Each of the air bores in a food gripper's acetal hub opens on a flat side face and has to be closed there, which takes 1,200 plugs a year. Measured inward from that face, the hole is threaded M6 for 13.2 mm, and a branch bore that must stay open begins at 13.25 mm; the face is flat for 10 mm across. The air runs from −0.3 to 1.2 bar, the outside is washed at 80 °C to IP69K and may not hold food, and the fitter has a 6 mm hexagon socket set to 0.3 N m.

Since the plug's head stands in the wash, it is 316 stainless. Thread and seal seat are turned in one chucking, which keeps them true to each other, and the hexagon is milled afterwards.

The plug reaches 11.5 mm in, which leaves 1.75 mm before the branch bore. A 7.5 mm shoulder stops on the hub's face. At 0.3 N m the thread pulls with about 0.3 / (0.2 × 0.006) = 250 N, or 16 MPa on the acetal under the shoulder.

The shoulder also sets the seal. It holds the 10.5 mm collar 1.2 mm off the face, so a 7.5 × 1.5 mm O-ring is squeezed by 20% however hard the plug is turned. The ring fills the gap out to the collar's edge. A 4.6 mm relief behind the shoulder lets the thread run out.

The model, in build123d:

```python
"""Plug."""

import math
from build123d import *

LEAD_IN = 0.3
M6 = 6
PLUG_RING = (7.5, 1.5)
GLAND = 0.8
HEXAGON, HEAD_LAND = 6, 0.2
PLUG_COLLAR_D, PLUG_COLLAR, PLUG_HEAD, PLUG_LONG = 10.5, 0.8, 2.5, 11.5
PLUG_GAP = GLAND * PLUG_RING[1]
PLUG_RELIEF_D, PLUG_RELIEF, PLUG_TIP = 4.6, 1.5, 0.7


def hexagon_head(flats, z, high):
    """A hexagon from z up, its corners turned off at 30 degrees."""
    corner = flats / math.sqrt(3)
    with BuildPart() as head:
        with BuildSketch(Plane.XZ):
            Polygon((0, z), (corner, z), (corner, z + high - (corner - flats / 2 + HEAD_LAND) / math.sqrt(3)), (flats / 2 - HEAD_LAND, z + high), (0, z + high), align=None)
        revolve(axis=Axis.Z)
        with BuildSketch(Plane.XY.offset(z)):
            RegularPolygon(flats / 2, 6, major_radius=False)
        extrude(amount=high, mode=Mode.INTERSECT)
    return head.part


top = PLUG_GAP + PLUG_COLLAR
with BuildPart() as plug:
    with BuildSketch(Plane.XZ):
        Polygon((0, -PLUG_LONG), (M6 / 2 - PLUG_TIP, -PLUG_LONG), (M6 / 2, PLUG_TIP - PLUG_LONG), (M6 / 2, -PLUG_RELIEF), (PLUG_RELIEF_D / 2, -PLUG_RELIEF),
                (PLUG_RELIEF_D / 2, 0), (PLUG_RING[0] / 2, 0), (PLUG_RING[0] / 2, PLUG_GAP), (PLUG_COLLAR_D / 2, PLUG_GAP),
                (PLUG_COLLAR_D / 2, top - LEAD_IN), (PLUG_COLLAR_D / 2 - LEAD_IN, top), (0, top), align=None)
    revolve(axis=Axis.Z)
    add(hexagon_head(HEXAGON, top, PLUG_HEAD))

result = plug.part
```
